- Holds a drive pinion on its gearbox shaft.
- Datum: the shaft's axis and the floor of a recess in the pinion's end, 42 mm in diameter and 9 mm deep.
- The pinion's bore is 32 mm, with a keyway 10 mm wide that runs right through and reaches 19.4 mm from the axis. The shaft ends 0.5 mm below the recess floor and has an M10 thread in its centre.
- The screw's head is 17.5 mm across and 5.5 mm high.
- Nothing may stand out of the recess: the column's face passes 6 mm from the pinion.
- The pinion has straight teeth, so there is no steady thrust, but tooth load reverses and would let a loose pinion creep.
- Greasy surroundings; 200 a year.

It must press on the pinion and not on the shaft. The 0.5 mm gap sees to that as long as the washer spans the 32 mm bore. An outside diameter of 40 mm bears on a ring 4 mm wide, about 415 mm² without the keyway, and drops into the 42 mm recess with 1 mm of play all round.

Depth sets the thickness: 3 mm and the 5.5 mm head make 8.5 mm, just inside the 9 mm recess. The screw must not get the usual 50 N m or so of an M10. Held at the edge of the bore and pressed at the edge of the head, the washer yields at 2π × (235 × 3² / 4) × (20 - 5.5) / (16 - 8.75), about 6.6 kN, which some 13 N m gives. Beyond that it dishes by 0.5 mm and comes to rest on the shaft, and more torque no longer presses on the pinion. Tighten to 8 N m, about 4 kN, with threadlocker.

A standard large M10 washer is 30 mm across and would drop into the 32 mm bore, so this one is laser cut from S235 with an 11 mm hole. Zinc plating keeps rust off.

The part in build123d (millimetres):

```python
"""End washer."""

from build123d import *

CLEAR = {3: 3.4, 4: 4.5, 5: 5.5, 6: 6.6, 8: 9, 10: 11, 12: 13.5, 20: 22}
END_WASHER = (40, 3)


def turned(section, mode=Mode.ADD):
    with BuildSketch(Plane.XZ) as half:
        with BuildLine():
            Polyline(*section, close=True)
        make_face()
    revolve(half.sketch, Axis.Z, mode=mode)


def disc(d, z0, z1, inside=0, mode=Mode.ADD):
    turned([(inside / 2, z0), (d / 2, z0), (d / 2, z1), (inside / 2, z1)], mode)


with BuildPart() as piece:
    disc(END_WASHER[0], 0, END_WASHER[1], CLEAR[10])

result = piece.part
```
